Each of a mask aligner's four microscopes travels on one ball carriage. The slide connects the carriage, a small piezo stage and the drive.

Datum: the middle of the carriage's top face, x along the rail. The carriage has M3 threads, 4 mm deep, at (±12.5, ±12.5). The piezo stage's flat base, 40 mm in x by 84 mm in y, lies centred on top of the slide and needs M3 threads at (±12, ±37). The drive's nut block lays an arm on the slide from y = 48 outwards, 12 mm above the datum, with two M4 screws at (±5, 56). The block's body begins at y = 78. Its lead screw pushes along x with up to 200 N at y = 90.

Two of the slides also carry an M5 cable post on the underside, one at (−14, 43) and one at (14, 43). All four slides should be alike. Clean room; 200 a year.

Carriage, piezo stage and nut block all meet on one flat plate, so I mill the slide from 12 mm 6061-T6 and anodise it. It is 40 mm wide like the stage. It runs from y = −45, just past the stage, to y = 65, which gives the nut block's arm 17 mm to lie on and stays 13 mm clear of its body.

The carriage's screws end up under the piezo stage, so their heads sink into 3.5 mm counterbores. That leaves 8.5 mm under each head, and an M3 x 12 screw takes 3.5 mm of the 4 mm thread.

All other holes are tapped right through. Both cable-post threads are in every slide, so one piece fits all four places.

The drive pulls off-centre. At the nearer carriage screws the moment is 200 N x 77.5 mm = 15,500 N mm. On the 2,380 mm³ left there, that is 6.5 MPa.

The model, in CadQuery:

```python
"""Scope slide. z = 0 is the face that the rail lies on, 16 mm below the datum on the carriage's top."""

import cadquery as cq

CLEARANCE = {3: 3.4}
CAP_HEAD = {3: (5.5, 3, 2.5)}  # across, high, key

GUIDE_H = 16
PLATE = 12
TIER = GUIDE_H + PLATE
SLIDE_X = 20
SLIDE_Y = (-45, 65)

CARRIAGE_HOLES = [(x, y) for x in (-12.5, 12.5) for y in (-12.5, 12.5)]
NUT_BLOCK_SCREWS = [(x, SLIDE_Y[1] - 9) for x in (-5, 5)]
SLIDE_POSTS = [(x, 43) for x in (-14, 14)]
PIEZO_SCREWS = [(x, y) for x in (-12, 12) for y in (-37, 37)]

slide = (
    cq.Workplane("XY", origin=(0, sum(SLIDE_Y) / 2, GUIDE_H))
    .rect(2 * SLIDE_X, SLIDE_Y[1] - SLIDE_Y[0])
    .extrude(PLATE)
    .edges("|Z")
    .fillet(3)
)

# Clearance holes and counterbores for the carriage screws
slide = (
    slide.copyWorkplane(cq.Workplane("XY", origin=(0, 0, TIER)))
    .pushPoints(CARRIAGE_HOLES)
    .cboreHole(CLEARANCE[3], CAP_HEAD[3][0] + 1, 3.5)
)

# Tapped holes, right through the plate
for d, points in ((3, PIEZO_SCREWS), (4, NUT_BLOCK_SCREWS), (5, SLIDE_POSTS)):
    slide = (
        slide.copyWorkplane(cq.Workplane("XY", origin=(0, 0, TIER)))
        .pushPoints(points)
        .hole(d)
    )

result = slide
```
